A 10 mm steel tube carries a light sensor up and down by 17 mm, and this bearing guides it from a dry drive space into a room where rice water drips. Heights are from the top of the 3 mm plate between the two. The plate has a 16.2 mm hole, with two M3 threads 33 mm apart about it, and is ringed by a rim 4 mm high. A 10 mm post stands on the plate 17 mm from the hole's centre, at 70° to the line of the threads, and reaches up past the shelf. Below the plate, the tube's end piece rises to -4. A removable plastic shelf has its top at +136 and a 15 mm hole for whatever stands through it. The sensor looks at rice 81 mm away, so the tube should stand upright without wobble. It is moved by hand a few times a day, with finger force only. 200 a year.

A hand-moved steel tube in wet surroundings suits acetal, which needs no grease and takes up little water. The piece is round but for its flange, so I turn it and mill the flange's outline.

The bore is 10.1 mm and runs the whole 142 mm. With 0.1 mm of play over that length, the tube can lean only 0.04°, which moves the beam by less than 0.1 mm at the rice.

A 16 mm spigot centres the barrel in the plate and ends at -4, just where the moving end piece stops. The flange is 5 mm thick, higher than the rim, and narrows to a rounded diamond of about 42 × 23 mm with two 3.4 mm holes. It is bedded in sealant. The post is 0.65 mm from the diamond and 1 mm from the 22 mm body.

The body is 22 mm across up to +97, then a 14 mm neck passes the shelf's hole with 0.5 mm to spare a side. The neck ends at +138, 2 mm above the shelf, so water lying there doesn't run into the bore.

Water that runs down the tube itself does, and the gap of 0.05 mm all round would lead it on into the drive space. So the bore has a groove 11.6 mm across and 1.4 mm wide, 3 mm below its top, for a 10 × 1 mm O-ring in food-grade EPDM. That squeezes the ring by 20% and leaves 1.2 mm of neck round it. With a film of silicone grease the ring drags by only a few newtons, so fingers still move the tube.

The tube goes in from above, and a square end would cut the ring. I ask the tube's designer for a 0.4 mm chamfer round its lower end; the ring stands only 0.2 mm into the tube's way.

CAD program (FreeCAD, mm):

```python
"""Sensor barrel."""

import math
import FreeCAD as App
import Part
from FreeCAD import Vector

tub_z = 44
skin = 2
plate_t = 3
drive_space = 56
bottom_z = tub_z + 2 * skin
floor_z = bottom_z + plate_t
under_z = floor_z + drive_space
middle_z = under_z + plate_t
shelf_z = 246
shaft_d = 10
head_d = 14
sensor_barrel_d = 22
sensor_barrel_h = 97
sensor_flange = 44
sensor_bolts = 33
sensor_groove_d, sensor_groove_w, sensor_groove_down = 11.6, 1.4, 3  # squeezes a 10 x 1 O-ring by 20 %; it lies so far below the top
CLEAR = {2.5: 2.9, 3: 3.4, 4: 4.5, 5: 5.5, 6: 6.6}


def stepped(start, *steps, edge=0.5):
    """Half the outline of a turned piece as (radius, z), from steps of (diameter, z where it ends). Outer edges are chamfered."""
    points, sizes = [], [0, *(d for d, _ in steps), 0]
    for k, (d, end) in enumerate(steps):
        first, last = (min(edge, max(d - other, 0) / 2) for other in (sizes[k], sizes[k + 2]))
        points += [(d / 2 - first, start), (d / 2, start + first), (d / 2, end - last), (d / 2 - last, end)]
        start = end
    return [p for p, q in zip(points, [None, *points]) if q is None or math.dist(p, q) > 1e-6]


def half_section(outline, bore=0):
    """The section to revolve, from an outline and a through bore with lead-ins."""
    low, high, r = outline[0][1], outline[-1][1], bore / 2
    inside = [(r + 0.3, high), (r, high - 0.3), (r, low + 0.3), (r + 0.3, low)] if bore else [(0, high), (0, low)]
    points = [Vector(x, 0, z) for x, z in [*outline, *inside]]
    return Part.Face(Part.makePolygon(points + points[:1]))


def rounded_face(points):
    """A face from corners (x, y, radius)."""
    corners = [Vector(x, y, 0) for x, y, _ in points]
    arcs = []
    for k, corner in enumerate(corners):
        radius = points[k][2]
        back = (corners[k - 1] - corner).normalize()
        ahead = (corners[(k + 1) % len(corners)] - corner).normalize()
        inward = (back + ahead).normalize()
        half = back.getAngle(ahead) / 2
        reach = radius / math.tan(half)
        middle = corner + inward * (radius / math.sin(half) - radius)
        arcs.append((corner + back * reach, middle, corner + ahead * reach))
    edges = []
    for k, (start, middle, end) in enumerate(arcs):
        edges.append(Part.Arc(start, middle, end).toShape())
        edges.append(Part.LineSegment(end, arcs[(k + 1) % len(arcs)][0]).toShape())
    return Part.Face(Part.Wire(edges))


sensor_barrel_outline = stepped(-plate_t - 1, (16, 0), (sensor_flange, 5), (sensor_barrel_d, sensor_barrel_h), (head_d, shelf_z + 2 - middle_z))  # its neck stands through the shelf


def sensor_flange_face():
    return rounded_face([(27, 0, 4.2), (0, 12.5, 11.2), (-27, 0, 4.2), (0, -12.5, 11.2)])


barrel = half_section(sensor_barrel_outline, shaft_d + 0.1).revolve(Vector(0, 0, 0), Vector(0, 0, 1), 360)
flange = sensor_flange_face().translated(Vector(0, 0, -shelf_z)).extrude(Vector(0, 0, 2 * shelf_z))
barrel = barrel.common(flange)
for x in (-sensor_bolts / 2, sensor_bolts / 2):
    barrel = barrel.cut(Part.makeCylinder(CLEAR[3] / 2, 2 * shelf_z, Vector(x, 0, -shelf_z)))
groove_z = sensor_barrel_outline[-1][1] - sensor_groove_down - sensor_groove_w  # the O-ring wipes off what runs down the tube
barrel = barrel.cut(Part.makeCylinder(sensor_groove_d / 2, sensor_groove_w, Vector(0, 0, groove_z)))

result = barrel
Part.show(result)
```
